A boat's camera housing stands above its bow post. This part joins the two and hides the cables.

Heights are from the post's top:

- Post: square aluminium tube 30 x 30 x 2 mm, open at the top. Two M5 bolts cross it fore and aft at -20 and -60 mm.
- Housing: about 1 kg, in front of this part, held by two M5 bolts fore and aft at +150 and +250 mm.
- Two 4 mm cables, the camera's and a satellite receiver's, leave the housing's back through a 20 mm hole at +200 mm and must run down inside the post.
- The camera's cable has a moulded USB plug, 16 x 8 mm and 40 mm long, which has to pass too.
- A knock of 100 N at the housing's middle.
- Spray, sun and vibration.
- Make two a year.

The cables must run inside and the part must slide into a 26 mm square opening, so a 25 x 25 x 2 mm aluminium tube does both jobs. Its 21 mm bore passes the plug before the bolts go in, and leaves 8 mm on either side of them for a cable. It is sawn to 350 mm: 80 mm sits in the post, past both bolts, and the rest backs the housing.

The plug cannot turn a corner through a round hole. The forward wall therefore has an upright slot, 60 x 20 mm, in which the 40 mm plug can lie along the tube and slide down. The slot ends 17 mm short of the bolt holes, and the rear wall stays whole behind it.

A 100 N knock gives 22 N m at the upper post bolt. With the 5.5 mm holes taken off, the section has about 1075 mm³, so it sees some 20 MPa. The holes are drilled in a jig, and white paint keeps the salt off.

The model, in FreeCAD:

```python
"""Camera staff. z is the height in the boat, where the post's top lies at 1705; y points forward."""

import FreeCAD as App
import Part
from FreeCAD import Vector

POST_WALL = 2
GROMMET_HOLE = 20
STAFF_W, STAFF, STAFF_BOLTS, CAMERA_BOLTS = 25, (1625, 1975), (1645, 1685), (-50, 50)
CAMERA_Z = 1905
STAFF_SLOT = 60  # behind the camera box; the USB plug, 40 long, goes in lying along the staff
FORE = Vector(0, 1, 0)


def drill(shape, d, starts, way, depth):
    for start in starts:
        shape = shape.cut(Part.makeCylinder(d / 2, depth, Vector(*start), way))
    return shape


def box_section(w, h, wall, z, length):
    outer = Part.makeBox(w, h, length, Vector(-w / 2, -h / 2, z))
    inner = Part.makeBox(w - 2 * wall, h - 2 * wall, length, Vector(wall - w / 2, wall - h / 2, z))
    return outer.cut(inner)


def slot(length, width, z):
    r = width / 2
    low, high = z - length / 2 + r, z + length / 2 - r
    edges = [
        Part.LineSegment(Vector(r, 0, low), Vector(r, 0, high)),
        Part.Arc(Vector(r, 0, high), Vector(0, 0, high + r), Vector(-r, 0, high)),
        Part.LineSegment(Vector(-r, 0, high), Vector(-r, 0, low)),
        Part.Arc(Vector(-r, 0, low), Vector(0, 0, low - r), Vector(r, 0, low)),
    ]
    return Part.Face(Part.Wire([edge.toShape() for edge in edges]))


staff = box_section(STAFF_W, STAFF_W, POST_WALL, STAFF[0], STAFF[1] - STAFF[0])
staff = drill(staff, 5.5, [(0, -STAFF_W, z) for z in STAFF_BOLTS + tuple(CAMERA_Z + h for h in CAMERA_BOLTS)], FORE, 2 * STAFF_W)
staff = staff.cut(slot(STAFF_SLOT, GROMMET_HOLE, CAMERA_Z).extrude(FORE * STAFF_W))

result = staff
Part.show(result)
```
